At the rear of a simulator's floor frame, one corner of a gearbox and part of its shaft sensor are open to feet and trailing leads. They need a cover. Datum: the frame's top, at the corner where the cover's side and rear meet; y forward, z up.

- Side support: a flat upright plate that ends at y = 124.5, with M5 threads at y = 104.5, z = 30 and 65.
- Rear support: a plate that leans forward 9°, with an M5 thread 45 mm in from the corner and 11.8 mm up the slope. It backs the rear from 8 to 40 mm in, and further at its head and foot.
- Cover at least 150 mm of the side and 80 mm of the rear.
- A fixed seat plate begins at z = 110. It ends flush with the side support's outer face.
- Loads: knocks from shoes only.
- It must come off for service. 60 a year, indoors.

Two faces at a corner can be one sheet with one bend. The rear leans, so the bend line leans too, by 9° in the plane of the side. The bend itself is an ordinary 90°, and the blank is laser cut from 1.5 mm DC01.

The side is 165 mm long and 110 high, with its far top corner cut off over 30 mm. The rear face is 86 mm wide. Its slant keeps its top just below the seat plate.

Three 5.5 mm holes take the M5 screws, two in the side and one at the foot of the rear face. The plates back both faces in part: about 40 mm of the side and up to 46 mm of the rear stand free. Thin sheet is still stiff enough against a shoe: 100 N spread along the rear's free edge bends it 0.5 mm, at 112 MPa where DC01 yields at 140 or more. No ribs or return flanges are needed. The bend has a 1.5 mm inside radius, one sheet thickness.

The model, in FreeCAD:

```python
"""Drive guard."""

import math
import FreeCAD as App
import Part
from FreeCAD import Vector

LEVER = 215  # this and the next five lines are sizes of the simulator; they only place the side's screws
CASE_FACE = 43.5
CRANK_V, CRANK_T = 56, 15
SPACER_L = 5
BALL_W = 16
BALL_V = CRANK_V + CRANK_T + SPACER_L + BALL_W / 2
GUARD_T, GUARD_W, GUARD_L, GUARD_H, GUARD_LEAN = 1.5, 86, 165, 110, 9
GUARD_Y = -380
GUARD_RIB_AT, GUARD_SCREWS_Z = 20, (30, 65)  # the side's screws: distance back from the gearbox's front face, and heights
GUARD_SCREW_X, GUARD_SCREW_UP = -45, 10  # into the rear support, here called the stay; the height is from the stay's foot
STAY_T = 10
STAY_LIFT = (GUARD_T + STAY_T) * math.tan(math.radians(GUARD_LEAN))
CLEAR = {3: 3.4, 4: 4.5, 5: 5.5, 6: 6.6, 8: 9, 10: 11}  # clearance holes, ISO 273

PITCH_FACE_Y = -LEVER - BALL_V + CASE_FACE
GUARD_FACE = App.Placement(Vector(0, 0, 0), App.Rotation(Vector(1, 0, 0), -GUARD_LEAN))  # turns the upright into the guard's leaning face
GUARD_SCREW_Y = PITCH_FACE_Y - GUARD_RIB_AT - GUARD_Y
GUARD_SIDE = [(0, 0), (GUARD_L, 0), (GUARD_L, GUARD_H - 30), (GUARD_L - 30, GUARD_H), (GUARD_H * math.tan(math.radians(GUARD_LEAN)), GUARD_H)]
GUARD_FACE_SPAN = (1, GUARD_H)

t, (low, high) = GUARD_T, GUARD_FACE_SPAN

outline = [Vector(0, y, z) for y, z in GUARD_SIDE]
side = Part.Face(Part.makePolygon(outline + outline[:1])).extrude(Vector(t, 0, 0))
bend = Part.makeBox(4 * t, 4 * t, 4 * GUARD_H, Vector(-2 * t, -2 * t, -2 * GUARD_H))
side = side.cut(bend.transformed(GUARD_FACE.toMatrix()))  # the side ends where the bend begins
for z in GUARD_SCREWS_Z:
    side = side.cut(Part.makeCylinder(CLEAR[5] / 2, 3 * t, Vector(-t, GUARD_SCREW_Y, z), Vector(1, 0, 0)))

# the leaning face and its bend, drawn upright; both arcs share the centre (-t, 2 * t)
c = math.sqrt(0.5)
section = Part.Wire([
    Part.LineSegment(Vector(-GUARD_W, 0, low), Vector(-t, 0, low)).toShape(),
    Part.Arc(Vector(-t, 0, low), Vector(-t + 2 * t * c, 2 * t - 2 * t * c, low), Vector(t, 2 * t, low)).toShape(),
    Part.LineSegment(Vector(t, 2 * t, low), Vector(t, 3 * t, low)).toShape(),
    Part.LineSegment(Vector(t, 3 * t, low), Vector(0, 3 * t, low)).toShape(),
    Part.LineSegment(Vector(0, 3 * t, low), Vector(0, 2 * t, low)).toShape(),
    Part.Arc(Vector(0, 2 * t, low), Vector(-t + t * c, 2 * t - t * c, low), Vector(-t, t, low)).toShape(),
    Part.LineSegment(Vector(-t, t, low), Vector(-GUARD_W, t, low)).toShape(),
    Part.LineSegment(Vector(-GUARD_W, t, low), Vector(-GUARD_W, 0, low)).toShape(),
])
face = Part.Face(section).extrude(Vector(0, 0, high - low))
face = face.cut(Part.makeCylinder(CLEAR[5] / 2, 4 * t, Vector(GUARD_SCREW_X, -2 * t, GUARD_SCREW_UP + STAY_LIFT), Vector(0, 1, 0)))

guard = side.fuse(face.transformed(GUARD_FACE.toMatrix())).removeSplitter()

result = guard
Part.show(result)
```
